Datum: wrist centre; X to the tool, Y left; mm.

- Job: the tilting part of a robot's wrist. It carries the last reducer and the gears that drive it.
- Reducer: seat at X 160, 148 spigot, eight M8 on a 172 circle.
- Right: a side plate at Y −122 brings 2,500 N m of peak tilting torque by friction, under six M12 drawn to 60 kN, at (141, ±15), (121, ±35) and (141, ±55) in X and Z.
- Left: two bearing carriers, 60 across, along Y at X 0 and X 118, flanged at Y 106 under four M6 each on a 75 circle. Each carries a gear 122 across at Y 121–137. A cover closes them at Y 136, under six M6. Inside the bridge a bevel pair, up to 53 across, takes the drive from the carrier at X 118 to the reducer.
- Between: the fixed wrist, up to Y 65 on the left, with a boss of radius 106 on the right, inward to Y −40. Its neck runs back along X, 50 above and below the centre as far as X −150, and 53 at X −185. Tilt ±130°.
- Each kilogram hangs 1.3 m from the elbow. IP54. 200 a year.

Weight so far out costs the elbow 13 N m per kilogram, so the housing is aluminium A356, aged to T6. Sand casting forms the hollow cheek and the bridge in one piece.

The left cheek starts at Y 69, 4 mm clear of the wrist. It holds both carriers in bores finished in one set-up, which keeps the gears' centres true. The gear room has a radius of 64 mm, 3 mm more than the tips.

A bridge of 196 mm diameter joins the cheek to the side plate's pad and carries the reducer. Toward the wrist it is cut to a wedge, 50° above and below, so that it can fold back beside the neck. A hollow of radius 110 clears the boss by 4 mm.

Aluminium threads need length. The M12 holes are threaded 27 mm deep. With 24 mm engaged, 60 kN gives about 75 MPa in shear.

CAD program (CadQuery, mm):

```python
"""Tilt housing."""

import math
import cadquery as cq

PITCH = {6: 1, 8: 1.25, 12: 1.75}
PATCH_CORNER = 10
STOCK = 3  # left on a casting's faces for machining
DRAFT = 1
LEAD_IN = 0.6
ZERO_PIN = 8  # a gauge pin passes through a reamed hole in both links when their axis stands at zero


def polar(radius, degrees):
    return radius * math.cos(math.radians(degrees)), radius * math.sin(math.radians(degrees))


# Along Z from the face on which the case's flange seats, toward the output.
REDUCERS = {
    "J5": {"face": (140, 62)},  # across, at
    "J6": {
        "spigot": (148, 8),  # across, long
        "case_ring": (8, 172, 8),  # count, circle, thread
        "zero_angle": 225,  # where the zero pin passes the case's flange
    },
}
NOSE_HALF = 65
J5_Y = -64
J5_BOSS = (106, -40)
CROSS_GEAR = (2, 59)  # module, teeth
CROSS_X = CROSS_GEAR[0] * CROSS_GEAR[1]
J6_X = 160
WEDGE_X, WEDGE_ANGLE, YOKE_R = 70, 50, 98  # the wedge lets the housing fold back against the neck
CHEEK_Y, CHEEK_FLOOR, CHEEK_TOP, CHEEK_HALF, CHEEK_CORNER, GEAR_ROOM_R = NOSE_HALF + 4, 106, 136, 80, 42, 64
SIDE_Y = J5_Y - REDUCERS["J5"]["face"][1] + 4
SIDE_TAIL = 70
TRUNNION_D = 60
TRUNNION_RING = (4, 75)
COVER_SPOTS = [(x, s * z) for x, z in ((-66, 30), (59, 66), (184, 30)) for s in (-1, 1)]
SIDE_SCREW = 12
SIDE_BOLTS = [(x, s * z) for x, z in ((141, 15), (121, 35), (141, 55)) for s in (-1, 1)]
SIDE_DOWEL, SIDE_DOWEL_X = (12, 32), 124  # it locates the side plate on the housing


def side(y):
    """Sketches in X and Z; its normal points to -Y."""
    return cq.Workplane("XZ", origin=(0, y, 0))


def across(x, y):
    """Round features about Y."""
    return cq.Workplane(cq.Plane((x, y, 0), (1, 0, 0), (0, 1, 0)))


def along(x):
    """Sketches in Y and Z."""
    return cq.Workplane("YZ", origin=(x, 0, 0))


def ring(plane, count, circle):
    return plane.polarArray(circle / 2, 180 / count, 360, count)


def drilled(spots, d, depth, thread=0, pitch=0):
    """Like holes that enter at spots."""
    drill = round(d - pitch + 0.001, 1)
    core = drill / 2
    points = [(0, 1), (0, -depth - 0.3 * drill), (core, -depth)]
    if thread:
        points += [(core, -thread), (d / 2, -thread)]
    points.append((points[-1][0], 1))
    tool = cq.Workplane("XZ").polyline(points).close().revolve(360, (0, 0, 0), (0, 1, 0)).val()
    return spots.eachpoint(lambda loc: tool.moved(loc), True)


def tapped(spots, size, thread, depth=None):
    return drilled(spots, size, depth or thread + math.ceil(2.5 * PITCH[size]), thread, PITCH[size])


def port(spots, wall):
    """Grease ports M10 x 1, through a wall."""
    return drilled(spots, 10, wall + 5, wall + 2, 1)


def lead_in(mouth, d):
    edge = d / 2 + LEAD_IN
    cone = cq.Solid.makeCone(edge - 2, edge + 0.3, 2.3, cq.Vector(0, 0, -2), cq.Vector(0, 0, 1))
    return mouth.eachpoint(lambda loc: cone.moved(loc), True)


def cheek_outline():
    half, corner = CHEEK_HALF, CHEEK_CORNER
    rear = [(corner - half, half), (-half, half - corner), (-half, corner - half), (corner - half, -half)]
    return rear + [(CROSS_X - x, -z) for x, z in rear]


def tilt_housing_casting():
    front, slope = J6_X + STOCK, math.tan(math.radians(WEDGE_ANGLE))
    spigot = REDUCERS["J6"]["spigot"][0]

    tail = (
        along(WEDGE_X)
        .center((SIDE_Y - STOCK) / 2, 0)
        .rect(-SIDE_Y + STOCK, 2 * SIDE_TAIL)
        .extrude(J6_X - WEDGE_X)
        .edges("|X")
        .fillet(6)
    )
    wedge = (
        side(200)
        .polyline([
            (WEDGE_X + 5, -5 * slope),
            (WEDGE_X + 110, -110 * slope),
            (WEDGE_X + 110, 110 * slope),
            (WEDGE_X + 5, 5 * slope),
        ])
        .close()
        .extrude(400)
    )
    bridge = (
        along(WEDGE_X)
        .circle(YOKE_R)
        .extrude(front - WEDGE_X)
        .union(tail)
        .intersect(wedge)
        .cut(across(0, -200).circle(J5_BOSS[0] + 4).extrude(J5_BOSS[1] + 5 + 200))
    )

    points = cheek_outline()
    cheek = cq.Sketch().polygon([*points, points[0]]).vertices().fillet(20)
    housing = (
        side(CHEEK_TOP + STOCK)
        .placeSketch(cheek)
        .extrude(CHEEK_TOP + STOCK - CHEEK_Y, taper=DRAFT)
        .faces("<Y")
        .edges()
        .fillet(6)
        .cut(side(YOKE_R + 2).center(J6_X + 50, 0).rect(100, 300).extrude(YOKE_R + 2))
        .union(bridge)
    )

    # gear room
    room = CHEEK_TOP + 10 - CHEEK_FLOOR
    for x in (0, CROSS_X):
        housing = housing.cut(across(x, CHEEK_FLOOR).circle(GEAR_ROOM_R).extrude(room))
    housing = housing.cut(across(CROSS_X / 2, CHEEK_FLOOR).rect(CROSS_X, 96).extrude(room))

    for x, y in ((0, CHEEK_Y - 1), (CROSS_X, -28)):
        housing = housing.union(across(x, CHEEK_FLOOR - 1).circle(42).extrude(STOCK + 1))
        housing = housing.cut(across(x, y).circle(TRUNNION_D / 2 - STOCK).extrude(CHEEK_TOP - y))

    return (
        housing
        .cut(along(CROSS_X + 6).circle(29).extrude(front - CROSS_X - 6))
        .cut(along(J6_X - 6).circle(spigot / 2 - STOCK).extrude(front - J6_X + 6))
    )


J6_SPIGOT = REDUCERS["J6"]["spigot"][0]
J6_COUNT, J6_CIRCLE, J6_THREAD = REDUCERS["J6"]["case_ring"]

cuts = [
    along(J6_X).circle(YOKE_R + 1).circle(68).extrude(5),
    across(CROSS_X / 2, CHEEK_TOP)
    .rect(CROSS_X + 2 * CHEEK_HALF + 12, 2 * CHEEK_HALF + 12)
    .extrude(5)
    .edges("|Y")
    .fillet(PATCH_CORNER),
    side(SIDE_Y).center(132, 0).rect(80, 2 * SIDE_TAIL + 16).extrude(5).edges("|Y").fillet(PATCH_CORNER),
    along(J6_X - 9).circle(J6_SPIGOT / 2).circle(25).extrude(10),
    lead_in(along(J6_X), J6_SPIGOT),
]
for x, y in ((0, CHEEK_Y - 1), (CROSS_X, 33)):
    cuts += [
        across(x, CHEEK_FLOOR).circle(46).circle(25).extrude(5),
        across(x, y).circle(TRUNNION_D / 2).circle(10).extrude(CHEEK_FLOOR + 1 - y),
        lead_in(across(x, CHEEK_FLOOR), TRUNNION_D),
    ]

holes = [
    tapped(ring(along(J6_X), J6_COUNT, J6_CIRCLE), J6_THREAD, 15, depth=18),  # they end short of the wedge
    *[tapped(ring(across(x, CHEEK_FLOOR), *TRUNNION_RING), 6, 14) for x in (0, CROSS_X)],
    tapped(across(0, CHEEK_TOP).pushPoints(COVER_SPOTS), 6, 14),
    tapped(side(SIDE_Y).pushPoints(SIDE_BOLTS), SIDE_SCREW, 27),
    drilled(side(SIDE_Y).pushPoints([(SIDE_DOWEL_X, 0)]), SIDE_DOWEL[0], SIDE_DOWEL[1] / 2 + 2),
    drilled(along(J6_X).pushPoints([polar(J6_CIRCLE / 2, REDUCERS["J6"]["zero_angle"])]), ZERO_PIN, 16),
]

# grease ports on the upper and lower faces of the wedge
up, back = polar(1, WEDGE_ANGLE)
reach = polar(CROSS_X - WEDGE_X, WEDGE_ANGLE)[1]
for s in (1, -1):
    face = cq.Plane((CROSS_X - reach * back, 0, s * reach * up), (0, 1, 0), (-back, 0, s * up))
    holes.append(port(cq.Workplane(face), 10))

piece = tilt_housing_casting()
for tool in cuts + holes:
    piece = piece.cut(tool)

result = piece
```
